Background: a heavy upright skewer is steadied at its top by a sliding sleeve, raised by hand for loading. Design the sleeve; one per machine, 25 a year.

Heights from the sleeve's lower end in working position:
- It slides in a 30 mm bore in a holder that reaches from 155 to 215 mm. A side screw, M10, at 191 mm clamps it, both in working position and raised.
- Its top end is flush with the holder's top and takes the M12 stem of a handle, 18 mm long under the shoulder.
- It can rise 150 mm and must then stop against the holder.
- A bronze bush, 24 mm outside and 40 mm long, is pressed in from below. Its 20 mm bore opens to 23 mm at the lower end. The skewer's journal is 19.8 mm across and 50 mm long, with its end tapered to 15 mm.
- The journal must find its way in when the sleeve is lowered.
- Side load 150 N at the bush; 7.5 rpm. Fat and washing.

The stroke fixes the collar. Its upper face lies 5 mm above the lower end, so it meets the holder after 150 mm. The collar is 34 mm across and the sliding part 29.9 mm, for a free fit in the 30 mm bore.

Inside, a funnel narrows from 32 to 24 mm over 6 mm, so a tapered journal end 8 mm off centre still enters it. The bush sits above it against a shoulder, and the bore runs on to 52 mm to clear the 50 mm journal. From there up the sleeve is solid, apart from the M12 thread, 22 mm deep, in its top.

By itself the bush's 23 mm mouth leaves a flat ledge of 0.5 mm in the 24 mm bore, on which the journal's end can catch. So once pressed in, the bush is chamfered in the lathe at 45 degrees, out to the 24 mm bore.

At the holder's lower face 150 N acts on a lever of 129 mm. On a solid 29.9 mm section that is 7 MPa.

The clamp screw is a weak spot. With the sleeve raised it bears 41 mm above the lower end, on the 3 mm wall round the bush, and 3 N m on an M10 presses with some 1500 N. A bare turning end also scores the sleeve, and the raised edges can jam in the bore's 0.1 mm of play. So the holder's designer is asked for a brass pad under the screw, 8 mm across and 4 mm thick, which passes the thread's 8.5 mm core. It lies loose in its hole, and must be caught when the sleeve is taken out. The wall stays thin there, but the raised sleeve weighs about 1 kg and needs only a light nip.

It is turned from 304 bar between chuck and centre, as it is 215 mm long, and then bored for the bush.

CAD program (build123d, mm):

```python
"""Quill."""

from math import radians, tan
from build123d import *

PITCH = {3: 0.5, 4: 0.7, 5: 0.8, 6: 1, 8: 1.25, 10: 1.5, 12: 1.75, 16: 2}  # ISO 261 coarse threads
JOURNAL_L = 50
HOLDER_H = 60
HOLDER_Z = 2057
QUILL_D = 30
QUILL_Z = 1902
HOLDER_LIFT = 150
FUNNEL_L, TOP_BUSH_L = 6, 40
CUT = Mode.SUBTRACT


class BlindHole(BasePartObject):
    """A drilled hole with its point; if tapped, the thread has this depth and the core runs three pitches on."""

    def __init__(self, d, depth, tapped=False):
        core, floor = (round(d - PITCH[d], 1), depth + 3 * PITCH[d]) if tapped else (d, depth)
        outline = [(0, 0), (d / 2, 0), (d / 2, -depth), *([(core / 2, -depth), (core / 2, -floor)] if tapped else []), (0, -floor - core / 2 / tan(radians(59)))]
        super().__init__(Solid.revolve(Face(Wire.make_polygon([(r, 0, z) for r, z in outline])), 360, Axis.Z), mode=CUT)


def half_section(outline):
    """The section of a turned piece from its (diameter, z) corners."""
    with BuildSketch(Plane.XZ) as section:
        Polygon(*[(d / 2, z) for d, z in outline], align=None)
    return section.sketch


QUILL_L, QUILL_FOOT = HOLDER_Z + HOLDER_H - QUILL_Z, HOLDER_Z - HOLDER_LIFT - QUILL_Z
QUILL_SEAT, QUILL_BORE = FUNNEL_L + TOP_BUSH_L, JOURNAL_L + 2  # once pressed in, the bush is chamfered at 45 degrees out to the 24 mm bore
QUILL = [(0, QUILL_BORE), (22, QUILL_BORE), (22, QUILL_SEAT), (24, QUILL_SEAT), (24, FUNNEL_L), (32, 0), (33, 0), (34, 0.5),
         (34, QUILL_FOOT), (QUILL_D - 0.1, QUILL_FOOT), (QUILL_D - 0.1, QUILL_L - 1), (QUILL_D - 2.1, QUILL_L), (0, QUILL_L)]

with BuildPart() as p:
    revolve(half_section(QUILL), Axis.Z)
    with Locations((0, 0, QUILL_L)):
        BlindHole(12, 22, tapped=True)

result = p.part
```
